We need the base of a small two-jaw claw that rolls ±90° at the end of a robot arm. The datum is the centre of the roll servo's horn face; the claw points along −y and z is up.

The horn is a 20 mm disc with four M3 threads on a 14 mm circle and a centre screw with a 5.7 mm head. Its servo stalls at 0.98 N m.

The jaws' bars turn in a plane at z 25.5. One is driven by a servo with its output at x −13, y −46. Its horn face is 13 mm above the top of its tabs; the case is 40.5 × 20 mm, with the output 10.25 mm from one end, and the screws are M3 on 48 × 10 mm. The other bars turn on posts fixed by M3 screws from below at (13, −46) and (±5, −68).

It lifts 0.1 kg at y −126, in damp and grit. 100 a year.

The servo's height settles the layout. With its tabs under the plate and its horn at z 25.5, the plate's underside lies at z 12.5. A flange bent down from the rear edge then reaches the roll horn, so one piece joins both servos. It is 2 mm 5052, laser-cut, bent once and anodised.

The flange is 24 mm wide, with a round end, four 3.2 mm holes for the horn and a 6.5 mm hole for the centre screw's head. Load and claw together bend it with about 0.2 N m. On 24 × 2² / 6 = 16 mm³ that is some 12 MPa.

The plate is 76 mm wide at the rear, where the servo's window lies turned by 20°, and tapers to the front posts. The window leaves 0.3 mm round the case. Screw holes for servo and posts are 3.2 mm, which keeps the bars' axes close to their places. There is also a 16 mm hole beside the servo.

The model, in OpenSCAD:

```openscad
// Claw plate.

$fn = 96;
eps = 0.01;

SHEET = 2;
BEND = 2 * SHEET;  // outside radius
CLOSE_HOLE = 3.2;

// standard servo
SERVO_LENGTH = 40.5;
SERVO_WIDTH = 20;
SERVO_NOSE = 10.25;
SERVO_HOLES = [48, 10];
SERVO_HORN = 20;
SERVO_CIRCLE = 14;
SERVO_SCREW = 3;
SERVO_PLAY = 0.3;

CLAW_W = 76;
CLAW_Z = 12.5;
CLAW_SERVO_TURN = 20;
CLAW_MODULE = 2;
CLAW_TEETH = 13;
CLAW_HOLE = 16;
CLAW_HOLE_XY = [18, -23];
GEAR_X = CLAW_MODULE * CLAW_TEETH / 2;
GEAR_Y = -46;
GUIDE_X = 5;
GUIDE_Y = -68;
CLAW_POSTS = [[GEAR_X, GEAR_Y], [-GUIDE_X, GUIDE_Y], [GUIDE_X, GUIDE_Y]];

flange = SERVO_HORN + 4;
servo_middle = SERVO_LENGTH / 2 - SERVO_NOSE;

function polar(r, degrees) = r * [cos(degrees), sin(degrees)];

// The corners of a rectangle.
function grid(w, h, x = 0, y = 0) =
    [for (i = [-1, 1], j = [-1, 1]) [x + i * w / 2, y + j * h / 2]];

function ring(r, count, first = 0) =
    [for (k = [0 : count - 1]) polar(r, first + k * 360 / count)];

// Places children in x and z, with their height towards -y.
module across() {
    rotate([90, 0, 0]) children();
}

module rounded(r) {
    offset(r = r) offset(delta = -r) children();
}

// Round holes through the sheet.
module pierce(d, spots) {
    for (p = spots)
        translate([p[0], p[1], -eps])
            cylinder(d = d, h = SHEET + 2 * eps);
}

// The window and screw holes for a servo whose output stands at the origin and whose case runs along x.
module servo_window() {
    translate([servo_middle, 0, -eps])
        linear_extrude(SHEET + 2 * eps)
            rounded(1)
                square([SERVO_LENGTH + 2 * SERVO_PLAY, SERVO_WIDTH + 2 * SERVO_PLAY], center = true);
    pierce(CLOSE_HOLE, grid(SERVO_HOLES[0], SERVO_HOLES[1], servo_middle));
}

// Holes for a disc horn's four screws and for the head of its centre screw.
module horn_seat() {
    pierce(SERVO_SCREW + 0.2, ring(SERVO_CIRCLE / 2, 4, 45));
    pierce(2 * SERVO_SCREW + 0.5, [[0, 0]]);
}

module outline() {
    rounded(5)
        polygon([
            [-CLAW_W / 2, -BEND], [-CLAW_W / 2, -24], [-22, GUIDE_Y + 2], [-11, GUIDE_Y - 7],
            [11, GUIDE_Y - 7], [22, GUIDE_Y + 2], [CLAW_W / 2, -24], [CLAW_W / 2, -BEND]
        ]);
}

// Section of the bent sheet, in y and z.
module bend_section() {
    top = CLAW_Z + SHEET;
    centre = [-BEND, top - BEND];
    steps = $fn / 4;
    polygon(concat(
        [[-2 * BEND, top]],
        [for (k = [0 : steps]) centre + polar(BEND, 90 - 90 * k / steps)],
        [[0, 0], [-SHEET, 0]],
        [for (k = [0 : steps]) centre + polar(BEND - SHEET, 90 * k / steps)],
        [[-2 * BEND, CLAW_Z]]
    ));
}

// Round lower end of the flange.
module flange_end() {
    intersection() {
        circle(d = flange);
        translate([-flange / 2, -flange / 2])
            square([flange, flange / 2 + eps]);
    }
}

difference() {
    union() {
        translate([0, 0, CLAW_Z]) linear_extrude(SHEET) outline();
        rotate([90, 0, 90]) linear_extrude(flange, center = true) bend_section();
        across() linear_extrude(SHEET) flange_end();
    }
    across() horn_seat();
    translate([-GEAR_X, GEAR_Y, CLAW_Z])
        rotate(90 + CLAW_SERVO_TURN)
            servo_window();
    translate([0, 0, CLAW_Z]) {
        pierce(CLOSE_HOLE, CLAW_POSTS);
        pierce(CLAW_HOLE, [CLAW_HOLE_XY]);
    }
}
```
